A hand-turned aluminium collar on a nail drill opens the chuck by pushing two steel pegs round. The pegs would dent the aluminium, so please design the part that goes between.

Datum: the floor of the collar's recess, which is 20.1 mm in diameter and open to the rear.
- The pegs are 2.5 mm across, opposite each other, and reach out to 9.9 mm from the axis. They are 7.0 mm behind the datum when locked and slide 2.24 mm forward as the collar turns.
- A still housing, 17.4 mm outside, runs through the middle. The collar already bears on it.
- Loose rollers on the pegs, 5 mm in diameter and with outer faces 8.4 mm from the axis, must be kept from falling outward.
- A housing flange begins 13.8 mm behind the datum.

The collar goes on from the front, over the fitted pegs. A hand can apply 3 N m at the end stops. The angle to the collar is set at assembly. 20,000 a year.

Peg wear and the 3 N m on the stops call for a hard surface: 3 N m puts about 160 N on each peg. The ring is 16MnCr5, turned, milled, case-hardened to 60 HRC and ground outside.

It is 20.0 mm outside, 17.7 mm inside and 10.5 mm long. The bore clears the housing by 0.15 mm all round, so the collar keeps its own bearing, and it also shuts the rollers in.

Two keyways, 2.7 mm wide, give the pegs 0.2 mm of play. They are open to the rear so that the ring slides over fitted pegs. Their round ends start 3.1 mm behind the front face, which leaves 0.4 mm ahead of a peg at full travel.

The ring is bonded in, because a bond lets it turn to its angle before setting. At 3 N m the shear is 300 N over about 620 mm², or 0.5 MPa.

The model, in CadQuery:

```python
"""Set ring."""

import cadquery as cq

PEG_D = 2.5
RECESS_D = 20.1
SET_L = 10.5
SET_D = RECESS_D - 0.1
SET_BORE = 17.7
KEYWAY_W, KEYWAY_FROM = PEG_D + 0.2, 3.1


keyway = (
    cq.Workplane("YZ")
    .center(0, -SET_L)
    .slot2D(2 * (SET_L - KEYWAY_FROM), KEYWAY_W, 90)
    .extrude(SET_D, both=True)
)

ring = (
    cq.Workplane("XY")
    .circle(SET_D / 2)
    .circle(SET_BORE / 2)
    .extrude(-SET_L)
    .cut(keyway)
)

result = ring
```
